Each drive wheel of a small vehicle hangs in a block that slides up and down on two upright shafts and is pressed to the floor by springs. Design the shaft. Heights are from the floor plate's top.

- It stands between the floor plate and a top plate at 267, each held to it by an M8 screw that enters 14 mm.
- A ball bush of 16 mm bore runs on it, from 13.5 to 83.5 at mid-travel, and moves 10 mm each way.
- The block's top is at 88 at mid-travel, with an 18 mm opening round the shaft. The shaft must stop it 10 mm higher.
- A coil spring, 24 mm inside and 30 outside, stands on the block and needs its upper seat at 178.
- Wheel load and traction bend the shaft with up to 17 N m.
- 400 a year.

Guide, stop and spring seat all lie on one axis, so I make them one turned piece and not a rod with loose collars. C45 is induction hardened and ground to 15.99 mm where the bush runs. That length reaches from the floor to 98, and the bush stays between 3.5 and 93.5.

At 98 the shaft steps up to 21 mm. The step is wider than the block's 18 mm opening, so it is the upper stop, and it passes inside the spring with 1.5 mm to spare all round. At 178 it steps up again to 31 mm, which covers the spring's full end. A 0.8 mm radius eases that corner. The thick part runs on to the top plate.

In the 16 mm length the bending stress is at most 17,000 / 402 = 42 MPa. Both ends are tapped M8, 16 mm deep, 2 mm more than the screws need.

CAD program (CadQuery, mm):

```python
"""Spring shaft. The ball bush runs on the lower end; the first shoulder is the upper stop, the second seats the spring.
z = 0 is the ground, 39 mm under the floor plate's top."""

import cadquery as cq

FLOOR_Z = 33
FLOOR_T = 6
TOP_Z = 306
FLOOR_TOP = FLOOR_Z + FLOOR_T
BLOCK_Z = (34, 127)
SPRING_TRAVEL = 10
SPRING_SEAT = 217
DRIVE_BUSH = (16, 28, 70)
PITCH = {2.5: 0.45, 3: 0.5, 4: 0.7, 5: 0.8, 6: 1, 8: 1.25, 10: 1.5}


def tapped(body, face, m, depth):
    """A blind thread, with its tap drill running on under it."""
    drilled = depth + 2 * PITCH[m]
    return body.faces(face).workplane(origin=(0, 0, 0)).cboreHole(m - PITCH[m], m, depth, drilled)


d, stop = DRIVE_BUSH[0], BLOCK_Z[1] + SPRING_TRAVEL
r = (d - 0.01) / 2
shaft = (
    cq.Workplane("XZ")
    .moveTo(0, FLOOR_TOP)
    .lineTo(r - 0.5, FLOOR_TOP)
    .line(0.5, 0.5)
    .lineTo(r, stop)
    .lineTo(21 / 2 - 0.3, stop)
    .line(0.3, 0.3)
    .lineTo(21 / 2, SPRING_SEAT - 0.8)
    .tangentArcPoint((0.8, 0.8))
    .lineTo(31 / 2 - 0.3, SPRING_SEAT)
    .line(0.3, 0.3)
    .lineTo(31 / 2, TOP_Z - 0.5)
    .line(-0.5, 0.5)
    .lineTo(0, TOP_Z)
    .close()
    .revolve(360, (0, 0, 0), (0, 1, 0))
)
shaft = tapped(shaft, ">Z", 8, 16)
shaft = tapped(shaft, "<Z", 8, 16)

result = shaft
```
